Job: hold and seal thirteen lines where they pass up through the floor of a robot's outer arm, without letting them creep. Datum: the clamp ring's seat, z = 0, and the elbow's axis.

- Slot: radius 53, 13 mm wide, end centres 32 mm each way along the arc, 14 mm deep; its top 1.6 mm is 16 mm wide.
- Clamp: a 5 mm steel ring, screwed down on the seat, with a window 12 mm wide and end centres 19 mm each way.
- Lines on each side of the middle: two 5 mm cables side by side at 20 mm, two more at 14 mm, a 6 mm tube at 8 mm, a 4 mm tube at 2.5 mm; on one side also a 2.4 mm wire there.
- Below, the lines bend outward along the arc, the outermost at 18 mm radius.
- A barrel of 59.5 mm bore radius turns past, its rim at z = -11. At the rim the bore flares to radius 60.3, at 30° to the axis. Outside radius 58.5 the floor's underside is at z = -9, above the rim.

Reducer grease is present. The lines' end plugs do not fit through the holes. 1,500 a year.

Grease rules out natural rubber, so this is compression moulded in nitrile. A knife slit along the middle, with a nick to each hole, lets the lines in sideways.

The body is 0.4 mm wider than the slot and grips it. It lines the slot, and its inner wall stands out 0.5 mm below, so no line touches the floor's edge on that side. The lip is 2 mm thick in a 1.6 mm recess: the steel ring seats on metal while the lip is squeezed by a fifth.

Above the lip stands a head 7 mm high. It is 13 mm wide at its root and tapers by 4.5° a side to 11.9 mm. The 12 mm window slips over its top and closes it on the lines as the screws go down. All holes are 0.4 mm smaller than their lines.

The slot is longer than the clamp, because the lines start to bend inside the floor. Two rounded saddles carry them there. Their radius is 15.5 mm, the outermost cables' bend of 18 mm less half a cable, so they too stand out 0.5 mm below the floor, just where the lines cross its edge. At 15.1 mm they would stand out only 0.1 mm; the rubber yields that much, and a line could chafe on the metal.

Below z = -11 the outer side is cut back to radius 58.4, 1.1 mm clear of the turning barrel, whose bore takes over there as the outer wall. Just above, the side stands at radius 59.7, and clears the flare of the barrel's rim by 0.5 mm.

The part in FreeCAD (millimetres):

```python
"""Outer arm grommet. Below the barrel's rim, the barrel takes the place of its outer wall."""

import math
import FreeCAD as App
import Part
from FreeCAD import Vector

UP = Vector(0, 0, 1)


def polar(r, angle, z=0):
    return Vector(r * math.cos(math.radians(angle)), r * math.sin(math.radians(angle)), z)


OUTER_Z = 94  # underside of the outer arm above that of the inner arm
BARREL_R = 63.5
BARREL_ROOM_R = 59.5
BARREL_HEIGHT = 92
CEILING_R = BARREL_ROOM_R - 1
CEILING_Z = -5

LAYERS, TRACK = (0, 6, 12, 17.5), 2.6  # the layers of a fold lie one inside the other
CABLE_D, EARTH_D = 5, 2.4  # robot cable for 5 diameters in motion: fine-stranded ETFE cores, laid up to 3.8 at most, in a PUR jacket of 0.6. It is greased in the folds only
# side, layer, track (1 is the outer of two lines side by side), d
LINES = {
    "brakes": (1, 1, 1, CABLE_D),  # 6 x 0.3 mm2, with lamp and button
    "J4 power": (1, 1, -1, CABLE_D),  # 4 x 0.5 mm2, as are the next two
    "J3 power": (1, 0, 1, CABLE_D),
    "J2 power": (1, 0, -1, CABLE_D),
    "user 15": (-1, 1, 1, CABLE_D),  # 15 x 0.14 mm2, cores of 0.8
    "user 9": (-1, 1, -1, CABLE_D),  # 9 x 0.14 mm2
    "encoder supply": (-1, 0, 1, CABLE_D),  # 4 x 0.3 mm2
    "encoder data": (-1, 0, -1, CABLE_D),  # 3 pairs of 0.14 mm2, laid up to 3.3 under one braid
    "air 6 left": (-1, 2, 0, 6), "air 6 right": (1, 2, 0, 6),
    "air 4 left": (-1, 3, -0.8, 4), "air 4 right": (1, 3, -0.8, 4),
    "earth": (1, 3, 0.7, EARTH_D),  # 1.25 mm2
}
EXIT_AT = 38
EXIT_R = 18

# A gland clamps the harness at the end of a fold: a rubber grommet in a slot behind the joint, and a steel ring that two screws draw down its tapered head.
HEAD, HEAD_END, HEAD_TAPER = 7, 19, 4.5
FRAME_GLAND_R, FRAME_GLAND_END = 53, 32  # the centres of the slot's ends, along r from the rear
SLOT_WIDTH, SLOT_DEPTH, LINER, LINER_OUT, GROMMET_GRIP = 13, 14, 1, 0.5, 0.4  # the slots pass the harness's plugs; the grommets line them, and stand out on the folds' side
LIP = 2
LIP_WIDTH = 15.4
LIP_ROOM = 1.6
GLAND_PAD_Z = CEILING_Z + SLOT_DEPTH


def tube(bore_r, outside_r, low, high):
    base = Vector(0, 0, low)
    return Part.makeCylinder(outside_r, high - low, base).cut(Part.makeCylinder(bore_r, high - low, base))


def harness_slot(r, end, width, z=0, rear=180):
    """Outline of a slot with round ends, along a circle about the joint."""
    half = math.degrees(end / r)
    first, last = rear - half, rear + half
    inner, outer = r - width / 2, r + width / 2
    return Part.Wire([
        Part.Arc(polar(outer, first, z), polar(outer, rear, z), polar(outer, last, z)).toShape(),
        Part.Arc(polar(outer, last, z), polar(r, last, z) + polar(width / 2, last + 90), polar(inner, last, z)).toShape(),
        Part.Arc(polar(inner, last, z), polar(inner, rear, z), polar(inner, first, z)).toShape(),
        Part.Arc(polar(inner, first, z), polar(r, first, z) + polar(width / 2, first - 90), polar(outer, first, z)).toShape(),
    ])


def straight_slot(a, b, width, normal):
    """Face of a slot whose ends are centred on a and b."""
    along = (b - a).normalize() * (width / 2)
    side = normal.cross(along)
    return Part.Face(Part.Wire([
        Part.LineSegment(a + side, b + side).toShape(),
        Part.Arc(b + side, b + along, b - side).toShape(),
        Part.LineSegment(b - side, a - side).toShape(),
        Part.Arc(a - side, a - along, a + side).toShape(),
    ]))


def behind(r, side, track, along, z):
    """Where a line runs on its track, so far from the rear (-x) along a circle about a joint."""
    return polar(r + TRACK * track, 180 + side * math.degrees(along / r), z)


def across(layer):
    """How far from the middle of a slot a line passes through it."""
    return EXIT_AT - EXIT_R - LAYERS[layer]


def grommet(r, end, depth):
    """z = 0 is under its lip. A knife slit along its middle, with a nick to each hole, takes the lines and closes under the ring"""
    body = Part.Face(harness_slot(r, end, SLOT_WIDTH + GROMMET_GRIP)).extrude(UP * -(depth + LINER_OUT))
    lip = Part.Face(harness_slot(r, end, LIP_WIDTH)).extrude(UP * LIP)
    head_top = SLOT_WIDTH - 2 * HEAD * math.tan(math.radians(HEAD_TAPER))
    head = Part.makeLoft([harness_slot(r, HEAD_END, SLOT_WIDTH, LIP), harness_slot(r, HEAD_END, head_top, LIP + HEAD)], True, True)
    seal = body.multiFuse([lip, head]).removeSplitter()

    # the lines bend inside the floor, over two saddles
    room = Part.Face(harness_slot(r, EXIT_AT + SLOT_WIDTH, SLOT_WIDTH - 2 * LINER)).extrude(UP * (-2 * depth))
    saddle_z = EXIT_R - CABLE_D / 2 - depth - LINER_OUT
    for side in (-1, 1):
        # the saddles stand out as far as the walls, and keep the lines off the floor's edge
        saddle = straight_slot(Vector(0, -side * EXIT_R, saddle_z), Vector(0, -side * 2 * EXIT_R, saddle_z), 2 * EXIT_R - CABLE_D, Vector(1, 0, 0))
        saddle = saddle.extrude(Vector(-2 * r, 0, 0))
        saddle.rotate(Vector(0, 0, 0), UP, side * math.degrees((EXIT_AT - EXIT_R) / r))
        room = room.cut(saddle)
    seal = seal.cut(room)

    holes = []
    for side, layer, track, d in LINES.values():
        place = behind(r, side, track, across(layer), -2 * depth)
        if d != CABLE_D:
            holes.append(Part.makeCylinder((d - GROMMET_GRIP) / 2, 4 * depth, place))
        elif track > 0:  # two cables share a hole
            other = behind(r, side, -track, across(layer), -2 * depth)
            holes.append(straight_slot(other, place, d - GROMMET_GRIP, UP).extrude(UP * (4 * depth)))
    for hole in holes:
        seal = seal.cut(hole)
    return seal.removeSplitter()


rim = BARREL_HEIGHT - OUTER_Z - GLAND_PAD_Z + LIP_ROOM
seal = grommet(FRAME_GLAND_R, FRAME_GLAND_END, SLOT_DEPTH - LIP_ROOM)
seal = seal.cut(tube(CEILING_R - 0.1, BARREL_R, -SLOT_DEPTH, rim))

result = seal.removeSplitter()
Part.show(result)
```
